Each drive wheel of our floor-scrubbing robot hangs on an arm that swings 6° up and down under the floor pan. Design what carries the arm's pivot.

Datum is the pivot axis at the arm's middle. The pan's flat underside lies 60 mm above, with M5 clearance holes 19 mm to each side, 33 and 75 mm behind. The arm is 64.6 mm wide over its bush flanges. It turns on a headed pin, 7.9 mm thick with a 70 mm grip. A second such pin, 34.6 mm behind and 20 mm above, runs in a slot in the arm and stops it. The axle lies 100 mm behind and 22 mm above; its 37 mm washer sits outside the arm and moves with it. A spring starts 126 mm behind.

Loads: 210 N fore and aft and 130 N sideways at the pivot; 330 N on the stop pin when the robot is lifted. Wet floors, cleaning agents. 4,000 a year.

The pins need two supports each, and the pan offers one flat face, so an upside-down U does the job: the web goes against the pan and a leg down each side of the arm. It is laser-cut from 2.28 mm DC01 and folded twice, which needs no die at 4,000 a year. Powder coat keeps the wet off.

The outside is 70 mm, the pins' grip. That leaves 65.4 mm inside, 0.4 mm of play on each side of the arm. The 8.1 mm pin holes are cut in the flat.

The pivot lies 14 mm from the legs' front edge, so a side load that spreads at 45° reaches only 14 + 55 = 69 mm of the 98 mm fold. If one leg takes the whole of it, 130 N × 55 mm on a section of 69 × 2.28² / 6 = 60 mm³ gives about 120 MPa, below the 140 MPa or so at which this steel starts to yield.

The legs' rear edge slopes forward as it goes down, so the axle washer clears it by about 5 mm at full rise. Four M5 press nuts in the web let the screws go in from above, where a spanner could not reach between the legs.

CAD program (CadQuery, mm):

```python
"""Arm bracket. About the arm's pivot."""

import math
import cadquery as cq

SIDES = (-1, 1)
SHEET = 2.28
CLINCH = {3: (4.2, 6.3, 1.5), 4: (5.4, 7.9, 2), 5: (6.4, 8.7, 2)}  # shank, body and height of press nuts


def mirrored(*points):
    """Each point on the left, then on the right."""
    return [(side * p[0], *p[1:]) for p in points for side in SIDES]


PAN_Z = 124
WHEEL_D = 172
AXLE_Z = WHEEL_D / 2
ARM_RISE = 22
STOP_ARM, STOP_ANGLE = 40, 150
STOP_AT = (STOP_ARM * math.cos(math.radians(STOP_ANGLE)), STOP_ARM * math.sin(math.radians(STOP_ANGLE)))
PIVOT_Z = AXLE_Z - ARM_RISE
FORK_W = 70
PIN_HOLE = 8.1
BRACKET_NUTS, BRACKET_REAR = mirrored((19, -75), (19, -33)), -84


def block(width, top):
    """A block over the bracket's length, from the ends of the legs up to a height."""
    return cq.Workplane("XY", origin=(0, BRACKET_REAR, -12)).box(
        width, 14 - BRACKET_REAR, top + 12, centered=(True, False, False)
    )


top = PAN_Z - PIVOT_Z
inside = block(FORK_W - 2 * SHEET, top - SHEET).edges("|Y and >Z").fillet(SHEET)
channel = block(FORK_W, top).edges("|Y and >Z").fillet(2 * SHEET).cut(inside)

side = (
    cq.Workplane("YZ")
    .polyline([
        (BRACKET_REAR, top), (BRACKET_REAR, top - 8), (-70, top - 16),
        (-58, 4), (-20, -12), (14, -12), (14, top),
    ])
    .close()
    .extrude(FORK_W, both=True)
    .edges("|X").filter(lambda e: e.Center().z < 5).fillet(10)
    .edges(cq.selectors.NearestToPointSelector((0, -70, top - 16))).fillet(8)
)

pins = (
    cq.Workplane("YZ")
    .pushPoints([(0, 0), STOP_AT])
    .circle(PIN_HOLE / 2)
    .extrude(FORK_W, both=True)
)

result = (
    channel.intersect(side)
    .cut(pins)
    .copyWorkplane(cq.Workplane("XY", origin=(0, 0, top)))
    .pushPoints(BRACKET_NUTS)
    .hole(CLINCH[5][0], SHEET)
)
```
